This is the housing of a small spring-return air cylinder on a robot hand. Distances run forward from the bore floor, where the piston rests.

- Piston seal and wear ring: 12 mm bore, up to 7 bar. At rest the seal starts at 5.4 mm, and its lips spread to 12.4 mm.
- Bronze cover: 13.03 mm press rim, 1.3 mm long, then a 15° taper. Its outer face is at 28.5 mm, under a ring for a DIN 472 groove, 13.6 x 1.1 mm.
- Anti-turn strip: 3.7 x 1.52 mm, its mid-plane 12.95 mm from the axis. Its tip travels from 12.5 to 22.5 mm.
- M5 air fitting with an 8 mm hexagon, on the strip's side.
- Bracket: two M4 cap screws, 18 mm apart across the axis. The moving head reaches 8 mm from the axis on this side and must stay inside the bracket face.
- The head comes back to 31.9 mm.
- A longer version of the same section takes 4 mm round sensors.
- 3,000 a year.

The strip and the sensors both want long slots, and two versions share the section, so I extrude it in 6063: 17 x 29.5 mm, cut to 32.5 mm. The strip's slot is 4.4 mm round with a 3.6 mm mouth, which keeps the 3.7 mm strip in. The sensor slots leave 1.2 mm of wall to the bore.

The bore is blind over a 2 mm floor. It is honed and hard anodised for the seal. A 15° cone joins the 13 mm seat to the bore. It closes the seal's lips without a ledge and stops the cover.

The port opens behind the resting seal. Its recess is 11.6 mm wide for the hexagon and 4.3 mm deep, 0.3 mm below the strip's slot, so the fitting seals on an unbroken face.

The M4 heads sink into 4 mm counterbores. Their holes cut across the sensor slots and just break into the guide slots, but the screws stay over 1 mm from the strip.

The model, in CadQuery:

```python
"""Body. Its closed rear end is z = 0, so the bore floor, from which the brief measures, is at z = 2."""

import math
import cadquery as cq

BORE = 12
LEAD_IN = 0.3
M5 = 5
BODY_W, BODY_D, BODY_L = 17, 29.5, 32.5
BODY_R, MOUTH_R = 0.8, 0.3
SENSOR_SLOT = (4.2, 2.1, 3.2)  # diameter, depth of its centre, mouth
SENSOR_PITCH = 13.6
GUIDE_SLOT = (4.4, 1.8, 3.6)  # the same three sizes for the strip
REAR_WALL = 2
PORT_Z = 4.6  # air port M5 x 0.8
PORT_CSK = 5.4
RECESS_W, RECESS_DEPTH = 11.6, 4.3  # its floor is the fitting's sealing face, and lies 0.3 below the slot
MOUNT_PITCH, MOUNT_Z = 18, BODY_L - 6  # for two ISO 4762 M4 screws
MOUNT_CBORE = 7.5
MOUNT_D, MOUNT_CBORE_DEPTH = 4.3, 4
SEAT_D = 13  # seat of the cover
CONE_ANGLE = 15  # runs from the seat into the bore with no ledge: it leads the seal's lips in and stops the cover
GROOVE_D, GROOVE_W, GROOVE_LIP = 13.6, 1.1, 0.9  # DIN 472 groove for a 13 mm bore
CONE_SLOPE = math.tan(math.radians(CONE_ANGLE))
CONE_L = (SEAT_D - BORE) / 2 / CONE_SLOPE
COVER_FLANGE = 1.7
COVER_TAPER = 0.4
RING_Z = BODY_L - GROOVE_LIP - GROOVE_W
SEAT_Z = RING_Z - COVER_FLANGE + COVER_TAPER


def on_mouth(edge):
    """Whether an upright edge lies on the outside, away from the rounded corners."""
    c = edge.Center()
    near, far = sorted((BODY_W / 2 - abs(c.x), BODY_D / 2 - abs(c.y)))
    return near < 1e-4 and far > BODY_R + 1e-4


def body_section():
    """The extruded profile: four sensor slots and two guide slots."""
    profile = cq.Workplane("XY").box(BODY_W, BODY_D, BODY_L, centered=(True, True, False)).edges("|Z").fillet(BODY_R)

    d, depth, mouth = SENSOR_SLOT
    profile = profile.cut(
        cq.Workplane("XY").rarray(BODY_W, SENSOR_PITCH, 2, 2).rect(2 * depth, mouth).extrude(BODY_L)
    ).cut(
        cq.Workplane("XY").rarray(BODY_W - 2 * depth, SENSOR_PITCH, 2, 2).circle(d / 2).extrude(BODY_L)
    )

    d, depth, mouth = GUIDE_SLOT
    profile = profile.cut(
        cq.Workplane("XY").rarray(1, BODY_D, 1, 2).rect(mouth, 2 * depth).extrude(BODY_L)
    ).cut(
        cq.Workplane("XY").rarray(1, BODY_D - 2 * depth, 1, 2).circle(d / 2).extrude(BODY_L)
    )
    return profile.edges("|Z").filter(on_mouth).fillet(MOUTH_R)


# blind bore, seat of the cover, ring groove, lead-in cone
bore = (
    cq.Workplane("XZ")
    .polyline(
        [
            (0, REAR_WALL),
            (BORE / 2, REAR_WALL),
            (BORE / 2, SEAT_Z - CONE_L),
            (SEAT_D / 2, SEAT_Z),
            (SEAT_D / 2, RING_Z),
            (GROOVE_D / 2, RING_Z),
            (GROOVE_D / 2, RING_Z + GROOVE_W),
            (SEAT_D / 2, RING_Z + GROOVE_W),
            (SEAT_D / 2, BODY_L - LEAD_IN),
            (SEAT_D / 2 + LEAD_IN, BODY_L),
            (0, BODY_L),
        ]
    )
    .close()
    .revolve(360, (0, 0, 0), (0, 1, 0))
)

# arched recess for the fitting's hexagon, and the port
recess = (
    cq.Workplane("XZ", origin=(0, -BODY_D / 2, 0))
    .slot2D(2 * PORT_Z + RECESS_W, RECESS_W, 90)
    .extrude(-RECESS_DEPTH)
)
port_face = cq.Workplane("XZ", origin=(0, -BODY_D / 2 + RECESS_DEPTH, 0))
label_face = cq.Workplane(cq.Plane(origin=(-BODY_W / 2, 0, MOUNT_Z), xDir=(0, 1, 0), normal=(-1, 0, 0)))

body = (
    body_section()
    .cut(bore)
    .cut(recess)
    .copyWorkplane(port_face)
    .pushPoints([(0, PORT_Z)])
    .cskHole(M5, PORT_CSK, 90, depth=BODY_D / 2 - RECESS_DEPTH)
    # mounting holes
    .copyWorkplane(label_face)
    .pushPoints([(-MOUNT_PITCH / 2, 0), (MOUNT_PITCH / 2, 0)])
    .cboreHole(MOUNT_D, MOUNT_CBORE, MOUNT_CBORE_DEPTH)
)

result = body
```
